The steering shaft of a toy car comes out of the front of its gearbox. A lever on it must push a drag link from side to side.

Datum: the shaft's axis and the gearbox's front face; distances run forward, in mm.

- The shaft's end is a hexagon, 4.4 over its flats, from 0.3 to 7.0, with a central pilot for a 2.3 × 8 mm tapping screw.
- The drag link's eye is 20 below the axis with the steering straight. It is 2.6 thick, centred at 12.0, with a 4.6 mm hole, and must turn and lean slightly. A washer-head 2.3 mm screw keeps it on.
- Swing: 18.8° one way and 20.4° the other.
- Torque 180 N mm with the steering motor stalled, reversing.
- The crank sits in the open at the front of the car, among dust and stones.
- 100,000 are needed each year.

180 N mm on a 20 mm lever is a push of 9 N. PA6 carries that easily, survives stones and makes a good pivot for the eye.

The hub is 8.4 mm across and takes the hexagon over its whole length, so the torque is spread along 6.7 mm. The screw's head sinks into the front of the hub and bears on 1.5 mm of plastic.

The arm is 2.5 mm thick and tapers from 7.6 to 6 mm. At the hub's edge it bends with 9 × 15.8 = 142 N mm, which is about 6.5 MPa. It starts 6.5 mm ahead of the gearbox.

The eye lies further forward than the arm. A 7 mm shoulder bridges the gap, and a 4.2 mm post carries the eye with 0.3 mm of play on each side and 0.4 mm in the hole, so it can lean. The screw's hole runs right through arm and post.

CAD program (FreeCAD, mm):

```python
"""Steering crank. z runs forward along the shaft's axis, y up; the gearbox's front face is at z = 11."""

import FreeCAD as App
import Part
from FreeCAD import Vector
from math import cos, hypot, radians, sin, sqrt, tan

WALL = 1.5
DRAFT = 1
FINE = 0.6
PILOT = 1.8
CLEAR = 2.6
WELL = 4.9
POST_D = 4.2


def polar(r, angle, centre=(0, 0)):
    return centre[0] + r * cos(radians(angle)), centre[1] + r * sin(radians(angle))


ARM_PIN = (-3.5, -19)
EYE_T = 2.6
DRAG_SET = 4
CRANK_L = 20
SECTOR_HEX = 4.4
SECTOR_BOSS = 8.4
BOX_FRONT = -11
CRANK_Y = (-17.5, -20)
CRANK_HUB_END = -22


def hexagon(flats):
    return [polar(flats / sqrt(3), 60 * k) for k in range(6)]


def arm(inset=0):
    """The arm's outline, with every side moved inward by the inset."""
    slope = (3.8 - 3) / CRANK_L
    top, bottom = -inset, -CRANK_L + inset
    x_top, x_bottom = [3.8 + slope * y - inset * hypot(1, slope) for y in (top, bottom)]
    return [(x_bottom, bottom), (x_top, top), (-x_top, top), (-x_bottom, bottom)]


def slab(start, end, z0, z1):
    """A solid with flat sides from one outline at z0 to another at z1."""
    wires = []
    for points, z in ((start, z0), (end, z1)):
        corners = [Vector(x, y, z) for x, y in points]
        wires.append(Part.makePolygon(corners + corners[:1]))
    return Part.makeLoft(wires, True, True)


def post(d, z0, z1, at=(0, 0), draft=FINE, lead=0):
    """A round boss or bore, d across at z0, that narrows toward z1 and may end in a lead-in."""
    way = 1 if z1 > z0 else -1
    axis = Vector(0, 0, way)
    height = abs(z1 - z0)
    tip = d / 2 - height * tan(radians(draft))
    solid = Part.makeCone(d / 2, tip, height - lead, Vector(*at, z0), axis)
    if lead:
        solid = solid.fuse(Part.makeCone(tip, tip - lead, lead, Vector(*at, z1 - lead * way), axis))
    return solid


DRAG_Y = ARM_PIN[1] - DRAG_SET

near, far, pin, eye = -CRANK_Y[0], -CRANK_Y[1], (0, -CRANK_L), EYE_T / 2 + 0.3

crank = slab(arm(), arm((far - near) * tan(radians(2))), near, far)
crank = crank.multiFuse([
    post(7, near, -DRAG_Y - eye, pin, draft=2),
    post(SECTOR_BOSS, near, -BOX_FRONT + 0.3, draft=DRAFT),
    post(SECTOR_BOSS, near, -CRANK_HUB_END, draft=DRAFT, lead=0.4),
    post(POST_D, -DRAG_Y - eye, -DRAG_Y + eye, pin),
]).removeSplitter()

crank = crank.cut(Part.makeCylinder(PILOT / 2, -DRAG_Y + eye - near, Vector(*pin, near)))
hex_end = near + 0.5
hex_narrowing = 2 * (hex_end + BOX_FRONT) * tan(radians(FINE))
crank = crank.cut(slab(hexagon(SECTOR_HEX + 0.1), hexagon(SECTOR_HEX + 0.1 - hex_narrowing), -BOX_FRONT, hex_end))
crank = crank.cut(Part.makeCylinder(CLEAR / 2, -CRANK_HUB_END - near, Vector(0, 0, near)))
crank = crank.cut(post(WELL, -CRANK_HUB_END, hex_end + WALL, draft=DRAFT))

result = crank.removeSplitter()
Part.show(result)
```
